A tailplane 1,050 mm wide has a hollow body with thin bonded plastic skins. Its rear opening needs closing by a member that also carries the elevator's hinges. One per aircraft, 150 a year.

The elevator's hinge axis is the datum. The member may take the space from 10 to 14 mm ahead of it; ribs end against its front. The skins' inner faces are about 19 mm apart there, equal above and below the axis.

Hinge shanks of 4.7 mm diameter pass through on the axis, at 50, 260 and 470 mm to both sides of the middle. A 6 mm thick block will be bonded around each shank, on the front.

The elevator's air load is about 45 N in all, and its pushrod adds 27 N near the middle. The hinges must stay in line so that the elevator turns freely. Tail weight upsets the aircraft's balance.

Six hinges in line matter more here than strength: 45 N over six shanks is 8 N each. The pushrod works along the shanks: even if one of them took its whole 27 N, the epoxy round 9 mm of that shank would see only 0.2 N/mm² of shear. One laser-cut strip over the full 1,050 mm puts all six holes in a single cut, with no joint that could kink the axis.

I use 3 mm birch plywood. It bonds to skins, ribs and hinge blocks alike, and hardly grows with heat, so the hinge spacing holds in the sun. With the 6 mm block each shank is gripped over 9 mm, so the web itself needn't be thicker.

The height is the skins' gap at the web's rear face, less a 0.15 mm glue line on each side. The skins open toward the front, where the square edges leave about 0.4 mm, so I bed them in thickened epoxy. Both long edges are bonding faces that tie the skins together at the opening.

The holes are 4.8 mm, which leaves 0.1 mm for epoxy. I cut no slots, since the ribs butt against the front, and no lightening holes, since the strip is under 19 mm high.

The model, in OpenSCAD:

```openscad
// Stabiliser web. x runs to the left along the span, y up and z forward; the origin is level with the elevator's hinge axis and 12.5 mm ahead of it, in the middle of the web's thickness.

$fn = 96;

PLY = 3;
ELEVATOR_HINGES = [-470, -260, -50, 50, 260, 470];
HINGE_D = 4.7;
HINGE_HOLE = HINGE_D + 0.1;
STAB_HALF = 525;
half = 9.32294;  // half the web's height, inside the skin and its epoxy line

module holes(points, d) {
    for (p = points)
        translate(p) circle(d = d);
}

// A shear web of the given length and height, centred on the origin.
module web(length, height, hinges) {
    linear_extrude(PLY, center = true)
        difference() {
            square([length, height], center = true);
            holes([for (x = hinges) [x, 0]], HINGE_HOLE);
        }
}

web(2 * STAB_HALF, 2 * half, ELEVATOR_HINGES);
```
